A servo motor drives a pump through a jaw coupling. This part joins the motor's flange to the narrower spacer round the coupling. Zero is the motor's mounting face; distances run toward the pump.

- Motor: 142 mm square flange, 14 mm thick; pilot 130 mm across and 3.5 mm long; four M10 x 35 screws on a 165 mm circle, at the corners. About 16 kg, peak torque 26 N m.
- Spacer: 100 mm square, face at 30 mm, with a 64 mm pilot bore.
- Four M8 socket screws run from this part through the spacer to the pump's manifold, at ±38, ±38 mm. Their heads are 13 mm across and 8 mm high.
- Coupling hub: 55 mm across. Its set screw is 18 mm from zero and must be reachable from the right with the motor fitted.
- 60 a year.

The two bolt patterns overlap in depth, so the order of assembly shapes this plate. The M8 screws go in first and the motor then covers them. Their counterbores reach 61 mm from the centre, inside the 130 mm pilot, and the heads sit 3 mm below the pilot's floor. The motor's face stays whole.

I mill the plate from 6061-T6, 142 mm square to match the flange and 30 mm thick. The M10 screws enter it by 21 mm, so their threads are 23 mm deep and blind. Under the M8 heads 15 mm of metal is left.

Alignment of the shafts comes from two round fits, not from the screws: a 130 mm bore, 4 mm deep, for the motor, and a 63.95 mm spigot, 3 mm high, for the spacer. A 58 mm hole between them clears the hub by 1.5 mm all round.

An 8 mm hole from the right side opens into that room over the set screw, for a hexagon key.

The model, in CadQuery:

```python
"""Motor plate."""

import math
import cadquery as cq

EDGE = 0.8  # chamfer round the faces of blocks
CORNER = 2
PLAY = 0.05  # comes off a spigot in a bored seat
TUBE_TIE = 38
MOTOR_PLATE_T = 30
PILOT_H, COUPLING_ROOM = 3, 64
MOTOR_W = 142
MOTOR_PCD = 165
MOTOR_PILOT = 130
HUB_D, HUB_GAP = 55, 5
POINT = math.tan(math.radians(20))
SET_SCREW_Y = HUB_GAP + 13
STACK_SUNK = 15


def ring_of(count, pcd, start=90):
    turns = [math.radians(start + 360 / count * k) for k in range(count)]
    return [(pcd / 2 * math.cos(t), pcd / 2 * math.sin(t)) for t in turns]


def turned(points):
    """A solid turned about Y from a half section of (diameter, y)."""
    return (
        cq.Workplane("XY")
        .polyline([(d / 2, y) for d, y in points])
        .close()
        .revolve(360, (0, 0, 0), (0, 1, 0))
    )


MOTOR_BOLTS = ring_of(4, MOTOR_PCD, 45)

plate = (
    cq.Workplane("XZ")
    .rect(MOTOR_W, MOTOR_W)
    .extrude(-MOTOR_PLATE_T)
    .edges("|Y")
    .fillet(CORNER)
    .faces("<Y")
    .chamfer(EDGE)
)
spigot = (
    cq.Workplane("XZ", origin=(0, MOTOR_PLATE_T, 0))
    .circle((COUPLING_ROOM - PLAY) / 2)
    .extrude(-PILOT_H)
    .faces(">Y")
    .chamfer(EDGE)
)
plate = plate.union(spigot)

# motor pilot
through = MOTOR_PLATE_T + PILOT_H + 0.5
plate = plate.cut(
    turned(
        [
            (0, 0),
            (MOTOR_PILOT + 2, 0),
            (MOTOR_PILOT, 1),
            (MOTOR_PILOT, 4),
            (HUB_D + 3, 4),
            (HUB_D + 3, through),
            (0, through),
        ]
    )
)

# stack screws
plate = (
    plate.copyWorkplane(cq.Workplane("XZ", origin=(0, 4, 0)))
    .rarray(2 * TUBE_TIE, 2 * TUBE_TIE, 2, 2)
    .cboreHole(9, 14, STACK_SUNK - 4)
)

# motor screws
motor_screw = turned(
    [(0, 0), (11, 0), (10, 0.5), (10, 23), (8.5, 23), (8.5, 26), (0, 26 + 8.5 / 2 * POINT)]
)
for x, z in MOTOR_BOLTS:
    plate = plate.cut(motor_screw.translate((x, 0, z)))

# key hole
plate = (
    plate.copyWorkplane(cq.Workplane("YZ", origin=(MOTOR_W / 2, SET_SCREW_Y, 0)))
    .pushPoints([(0, 0)])
    .hole(8, 44)
)

result = plate
```
